The folded chain guard on a fenced pallet conveyor is open at its discharge end and needs closing, on 30 machines a year. From the top inner edge of the conveyor's side plate, the guard's outside runs from 17 mm outward to 101 mm inward, 3 mm above the datum, with an outer skirt 115 mm deep, an inner lip 40 mm deep and bends of 6.8 mm outside radius. The next conveyor starts only 5.6 mm beyond the end, and its side plate's top lies 70 mm down from 58 mm inward; the closure carries no load beyond a knock.

Only 5.6 mm is free lengthwise, so the end is a flat plate without a flange, welded to the guard's edge. It is laser-cut from 3.04 mm S235, the guard's own gauge, which leaves about 2.6 mm to the next conveyor.

The outline follows the guard: 118 mm wide, with 6 mm top corners close to the bends. Outside the side plate it runs the full 115 mm down with the skirt. Inside it stops at 66 mm, 4 mm above the neighbour's side plate, so the two stay apart if the beds settle a little unevenly. A sloping edge joins that level to the 40 mm lip.

Below 66 mm the chain's end stays open, and the site fence has to protect it.

CAD program (FreeCAD, mm):

```python
"""Cover end."""

import FreeCAD as App
import Part
from FreeCAD import Vector

T3 = 3.04

corners = [(-17, -115), (-17, T3), (101, T3), (101, -40), (60, -66), (0, -66), (0, -115)]
points = [Vector(0, y, z) for y, z in corners]
end = Part.Face(Part.makePolygon(points + points[:1])).extrude(Vector(-T3, 0, 0))

# the two top corners, along X
top_corners = [e for e in end.Edges if abs(e.Length - T3) < 1e-4 and abs(e.CenterOfMass.z - T3) < 1e-4]
end = end.makeFillet(6, top_corners)

result = end
Part.show(result)
```
